A robot's roller brush needs a frame under it that keeps cords and rug edges out, and that the owner removes by hand to clear hair. Datum: floor under the robot's centre; x left, y rearward, z up, mm.

The roller, 40 across, lies along x from -73 to 78 at y -8, z 20. Its blades have 3.6 wide slits at x -24 and 27, open up to z 5.8. Its drive socket, 12 across, is at x -82 to -77.5; its square end cap, underside z 13, at x 83 to 93.5, needs support. Under socket and end cap the deck's end walls have notches, open below, 13.4 and 14.4 wide, which your part closes.

The brush deck's walls stand at y -32.1 and 16.1, lower edge z 5.2. Snap noses, 0.95 proud with 45 degree tops at z 20, are at x -50 and 40 in front, -50 and 75 behind.

The deck weighs 3 N and rides on your part, with the roller pressed 1 into hard floors. It swings up 6.5 degrees about y -58, z 20, under a ceiling at z 10.6. The belly ahead of y -42 is at z 7.2. Yearly: 300,000.

The frame is a plate at z 3 to 5.2 with a mouth of 154 × 31 mm for the roller. Two bars, 1.8 mm wide, cross the mouth inside the blades' slits and hold cords back.

Two skids reach down to z 1 beside the mouth. The deck sinks until they touch, which sets the 1 mm of pressure. The front edge rises from z 3 to 7.2 over 10 mm, level with the belly, so a sill lifts the deck. At full swing this nose still has about 0.5 mm under the ceiling.

Four tabs, 10 mm wide, have windows that snap over the noses. The 45 degree faces let go at a pull, so a finger in the mouth takes the guard off. Posts on the plate close the notch under the socket and carry the end cap from 0.05 mm below it.

All this suits one moulding in ABS, whose tabs can flex; slides form their windows.

CAD program (CadQuery, mm):

```python
"""Brush guard. A finger in its mouth pulls it off."""

import cadquery as cq

FLOOR = 10
DRAFT = 0.5
BELLY_T = 2.8
STRIP_Z = FLOOR - BELLY_T
ROLLER_Y = -8
ROLLER_Z = 20
CHAMBER_R, CHAMBER_X, DECK_WALL, END_PLATE = 21.5, (-77.5, 83.5), 2.6, 4.4
GUARD_Z, GUARD_BARS, GUARD_TABS = (3, 5.2), (-24, 27), ((-50, -1), (40, -1), (-50, 1), (75, 1))
GUARD_GAP = 0.15
GUARD_RAMP = (-41, -31)
SKIDS, SKID_W, SKID_Z = (-77.4, 86), 2.4, 1  # the deck sinks onto them, and so presses the roller 1 into the floor
END_CAP = 14
SOCKET_D = 12
BARB, TAB_W, TAB_T = 0.8, 10, 1.6  # snap catches

GEARBOX_X = CHAMBER_X[0] - END_PLATE
POCKET_X = CHAMBER_X[1] + 12.4


def snap_tab(root, catch, gap):
    """A tab that stands on root beside a wall, with a window over the barb at catch."""
    tip, taper = catch + 2.6, 0.012 * (catch - root)
    profile = [
        (gap, root),
        (gap + TAB_T, root),
        (gap + TAB_T - taper, tip),
        (gap + taper + 0.3, tip),
        (gap + taper, catch + 1.6),
    ]
    sides = cq.Workplane("XY", origin=(0, gap, root)).rect(TAB_W, 12).extrude(tip - root, taper=DRAFT)
    window = cq.Workplane("XY").box(TAB_W - 3.8, 5, 3.4).translate((0, 1.5, catch - 1.7))
    return (
        cq.Workplane("YZ")
        .polyline(profile)
        .close()
        .extrude(TAB_W / 2, both=True)
        .intersect(sides)
        .cut(window)
    )


GUARD_MOUTH, GUARD_CATCH = (-74, 80, ROLLER_Y - 15.5, ROLLER_Y + 15.5), ROLLER_Z + BARB - 0.1
GUARD_NOSE = [
    (GUARD_RAMP[1], GUARD_Z[0]),
    (GUARD_RAMP[0], STRIP_Z),
    (GUARD_RAMP[0], STRIP_Z + 0.6),
    (GUARD_RAMP[0] + 2.6, STRIP_Z + 0.6),
    (GUARD_RAMP[1] - 3.4, GUARD_Z[1] + 1),
    (GUARD_RAMP[1] - 3, GUARD_Z[1]),
    (GUARD_RAMP[1], GUARD_Z[1]),
]

low, high = GUARD_Z
half = CHAMBER_R + DECK_WALL + TAB_T + 0.4

outline = cq.Sketch().rect(POCKET_X - GEARBOX_X, 2 * half).vertices().fillet(3).reset()
part = (
    cq.Workplane("XY", origin=((GEARBOX_X + POCKET_X) / 2, ROLLER_Y, high))
    .placeSketch(outline)
    .extrude(low - high, taper=35)
)

nose = cq.Workplane("YZ", origin=(GEARBOX_X, 0, 0)).polyline(GUARD_NOSE).close().extrude(POCKET_X - GEARBOX_X)
part = part.union(nose)

skid = (
    cq.Sketch()
    .polygon([
        (ROLLER_Y - 16, low),
        (ROLLER_Y - 3, SKID_Z),
        (ROLLER_Y + 3, SKID_Z),
        (ROLLER_Y + 16, low),
        (ROLLER_Y - 16, low),
    ])
    .vertices("<Y")
    .fillet(12)
    .reset()
)
for x in SKIDS:
    part = part.union(cq.Workplane("YZ", origin=(x, 0, 0)).placeSketch(skid).extrude(SKID_W / 2, both=True))

x0, x1, y0, y1 = GUARD_MOUTH
mouth = (
    cq.Workplane("XY")
    .box(x1 - x0, y1 - y0, high - low, centered=False)
    .edges("|Z")
    .fillet(3)
    .translate((x0, y0, low))
)
bars = (
    cq.Workplane("XY", origin=(0, ROLLER_Y, low))
    .pushPoints([(x, 0) for x in GUARD_BARS])
    .rect(1.8, y1 - y0 + 2)
    .extrude(high - low)
)
part = part.cut(mouth).union(bars)

# posts that close the notches under the socket and the end cap
socket_post = (
    cq.Workplane("XY", origin=(GEARBOX_X + END_PLATE / 2, ROLLER_Y, high))
    .rect(2.4, SOCKET_D)
    .extrude(ROLLER_Z - SOCKET_D / 2 - 0.7 - high, taper=DRAFT)
)
part = part.union(socket_post)
for x in (1.6, 8):
    cap_post = (
        cq.Workplane("XY", origin=(CHAMBER_X[1] + x, ROLLER_Y, high))
        .rect(2, END_CAP - 1)
        .extrude(ROLLER_Z - END_CAP / 2 - 0.05 - high, taper=DRAFT)
    )
    part = part.union(cap_post)

tab = snap_tab(high, GUARD_CATCH, GUARD_GAP)
for x, way in GUARD_TABS:
    facing = tab if way > 0 else tab.mirror("XZ")
    part = part.union(facing.translate((x, ROLLER_Y + way * (CHAMBER_R + DECK_WALL), 0)))

result = part
```
